Inside a hollow robot wrist, a short gear tube passes motion to an equal bevel gear whose axis is turned by 60°. Datum: the point where the two axes cross; distances run back along this part's own axis.

- Ratio 1:1, backlash 0.06 mm, adjustable at assembly.
- It must pass a housing bore of 154 mm.
- Outer bearing: inner ring 130 bore, 8 wide, from 74 to 82. A fixed ring of 140 bore lies just in front, from 67.5 to 74.
- Inner bearing: outer ring 106, 8 wide, sits inside this part from 71 to 79.
- A spur gear with a pilot of 106, 3.3 long, drives the tube. The pilot bears on the inner bearing at 79, so the gear's face stands at 82.3 and its screws squeeze the bearing rings.
- Another gear, 98.4 across, must pass through the bore.
- 92 N m continuous, 275 peak, reversing. Grease.
- 400 a year.

The housing's bore caps the teeth. With module 3 and 50 teeth the pitch circle is 150 mm, and stub tips bring the outside to 152.4, which passes the 154 bore. A large circle keeps the load down: at the middle of the 10 mm face, radius 70.7, the peak is 275 / 0.0707 = 3.9 kN.

I turn the tube from 42CrMo4, mill the teeth on a 60° pitch cone, harden them and grind the seats.

Behind the teeth the body drops to 135, clear of the fixed ring, then to the 130 bearing seat. Its shoulder stands at 73, one millimetre short of the bearing, for a shim ground to set the backlash.

The inner bearing sits in a 106 bore from 71 to the end at 82, whose last 3 mm take the spur gear's pilot. Between the two seats are 12 mm of wall, room for eight M5 threads and two dowels. The through bore is 101.

CAD program (build123d, mm):

```python
"""J5 bevel tube."""

import math
from dataclasses import dataclass
from types import SimpleNamespace as Sizes
from build123d import *

@dataclass
class Holes:
    """Like holes. Each place is a mouth, with Z out of the metal."""
    places: list
    d: float
    depth: float
    thread: float = 0        # tapped length
    recess: tuple = (0, 0)   # counterbore: diameter, depth
    sink: float = 0          # diameter of a 90 degree countersink
    reamed: bool = False
    pitch: float = 0         # of a fine thread
    point: float = 140       # angle of the drill

    @property
    def drill(self):
        return self.d - self.pitch if self.pitch else TAP_DRILL[self.d] if self.thread else round(round(self.d) - (0.2 if self.d > 5 else 0.1), 1) if self.reamed else self.d

    def seats(self, frame=Location()):
        """Where the heads of the screws bear."""
        return [frame * p * Pos(0, 0, -self.recess[1] - SUNK * bool(self.sink and not self.thread)) for p in self.places]


def polar(r, angle):
    return r * math.cos(math.radians(angle)), r * math.sin(math.radians(angle))


def circle_of(r, count, start=0):
    return [polar(r, start + 360 * k / count) for k in range(count)]


def from_above(z, points, frame=Location()):
    return [frame * Pos(x, y, z) for x, y in points]


def tapped(places, d, length, through=False):
    return Holes(places, d, length if through else length + math.ceil(3 * PITCH[d]), thread=length)


def reamed(places, d, depth, **more):
    return Holes(places, d, depth, reamed=True, **more)


def on_cone(gear, along, above):
    """A point (r, z) of a bevel gear whose apex is the origin: so far along its pitch cone, and so many modules above it."""
    high = above * gear.module * along / gear.heel
    return along * math.sin(CONE) + high * math.cos(CONE), along * math.cos(CONE) - high * math.sin(CONE)


def bevel(module, teeth, face):
    heel = module * teeth / 2 / math.sin(CONE)
    gear = Sizes(module=module, teeth=teeth, heel=heel, toe=heel - face)
    gear.front, gear.tip = on_cone(gear, gear.toe, STUB_TIP), on_cone(gear, heel, STUB_TIP)
    return gear


PITCH = {3: 0.5, 4: 0.7, 5: 0.8, 6: 1, 8: 1.25, 10: 1.5, 12: 1.75, 16: 2, 20: 2.5}
TAP_DRILL = {3: 2.5, 4: 3.3, 5: 4.2, 6: 5, 8: 6.8, 10: 8.5, 12: 10.2, 16: 14, 20: 17.5}
SUNK = 0.4        # countersunk heads lie under the surface
LEAD = 0.5        # lead-in chamfers
UNREAMED = 0.5    # at the floor of a reamed hole
WRIST_ANGLE = 60
GEAR_PILOT = 3
ROLL_BEARING = (65, 73, 8)
CORE_BEARING = (45, 53, 8)
ROOT_END = -74
NEST = ROOT_END - ROLL_BEARING[2]                          # back of the outer of the two nested bearings
CORE_SHOULDER = ROOT_END + GEAR_PILOT
PASS_R = 50.5
ROLL_SCREWS = circle_of(59, 8, 22.5)
ROLL_DOWELS = circle_of(59, 2)
GEAR_DOWEL = (4, 12)
CONE, STUB_TIP, STUB_ROOT = math.radians(90 - WRIST_ANGLE / 2), 0.8, 1.05
ROLL_BEVEL = bevel(3, 50, 10)
BEVEL_BACKLASH = 0.03  # off each tooth: a ball mill leaves cusps that a hob does not
SHIM = 1


def dowel_holes(places, slip=0):
    return reamed(places, GEAR_DOWEL[0] + slip, GEAR_DOWEL[1] / 2 + 3)


ROLL_TUBE_HOLES = tapped(from_above(-NEST, ROLL_SCREWS), 5, 10)
ROLL_TUBE_PINS = dowel_holes(from_above(-NEST, ROLL_DOWELS))
ROLL_WEB = 44  # the face inside the teeth of the large bevel gears
ROLL_TEETH = [(PASS_R, ROLL_WEB), (64.6, ROLL_WEB), ROLL_BEVEL.front, ROLL_BEVEL.tip]
ROLL_TUBE = [*ROLL_TEETH, (ROLL_BEVEL.tip[0], 55, 1), (67.5, 55), (67.5, -ROOT_END - SHIM), (ROLL_BEARING[0], -ROOT_END - SHIM), (ROLL_BEARING[0], -NEST, LEAD),
             (CORE_BEARING[1], -NEST, LEAD), (CORE_BEARING[1], -CORE_SHOULDER), (PASS_R, -CORE_SHOULDER)]


def chamfered(section):
    """The corners of a turned section, with its chamfers cut."""
    points = []
    for before, corner, after in zip([section[-1], *section], section, [*section[1:], section[0]]):
        at = Vector(*corner[:2])
        ends = [at + (Vector(*n[:2]) - at).normalized() * corner[2] for n in (before, after)] if len(corner) > 2 else [at]
        points += [(p.X, p.Y) for p in ends]
    return points


def turned(section, frame=Location(), mode=Mode.ADD):
    """Revolves a section about the frame's Z."""
    with BuildSketch(Plane(frame * Rot(90, 0, 0))) as half:
        Polygon(*chamfered(section), align=None)
    revolve(half.sketch, Axis(frame), mode=mode)


def drilled(*patterns):
    for h in patterns:
        wide, deep = h.recess
        full = h.thread or h.depth - UNREAMED * h.reamed
        mouth = [(wide / 2, 0), (wide / 2, -deep), (h.d / 2, -deep)] if deep else [(h.sink / 2, 0), (h.d / 2, (h.d - h.sink) / 2)] if h.sink else [(h.d / 2, 0)]
        point = [(h.drill / 2, -full), (h.drill / 2, -h.depth), (0, -h.depth - h.drill / 2 / math.tan(math.radians(h.point / 2)))] if h.depth > full else [(0, -full)]
        with BuildPart(mode=Mode.PRIVATE) as hole:
            turned([(0, 0), *mouth, (h.d / 2, -full), *point])
        add([p * hole.part for p in h.places], mode=Mode.SUBTRACT)


def half_tooth(module, teeth, r, thinner):
    """Half the angle that a 20 degree involute tooth spans at radius r, in radians."""
    involute = lambda a: math.tan(a) - a
    pitch_r, angle = module * teeth / 2, math.radians(20)
    return (math.pi * module / 2 - thinner) / (2 * pitch_r) + involute(angle) - involute(math.acos(min(pitch_r * math.cos(angle) / r, 1)))


def bevel_point(gear, along, above, side):
    """A point on the flank of the gap that lies on X."""
    teeth = gear.teeth / math.cos(CONE)
    back_r = gear.module * (teeth / 2 + above)
    half = math.pi / teeth - half_tooth(gear.module, teeth, back_r, BEVEL_BACKLASH)
    r, z = on_cone(gear, along, back_r * math.cos(half) / gear.module - teeth / 2)
    return Vector(r, side * back_r * math.sin(half) * along / gear.heel, z)


def bevel_gaps(gear):
    sections = []
    for along in (gear.toe - 1.5, gear.heel + 4):
        left, right = ([bevel_point(gear, along, above, side) for above in (-STUB_ROOT, 0, STUB_TIP + 0.1)] for side in (1, -1))
        sections.append(Face(Wire([Edge.make_three_point_arc(*left), Edge.make_line(left[2], right[2]), Edge.make_three_point_arc(*right[::-1]), Edge.make_line(right[0], left[0])])))
    with BuildPart(mode=Mode.PRIVATE) as gap:
        loft(sections, ruled=True)
    with PolarLocations(0, gear.teeth):
        add(gap.part, mode=Mode.SUBTRACT)


def bevel_gear(section, gear, *holes):
    with BuildPart() as piece:
        turned(section)
        bevel_gaps(gear)
        drilled(*holes)
    return piece.part


result = bevel_gear(ROLL_TUBE, ROLL_BEVEL, ROLL_TUBE_HOLES, ROLL_TUBE_PINS)
```
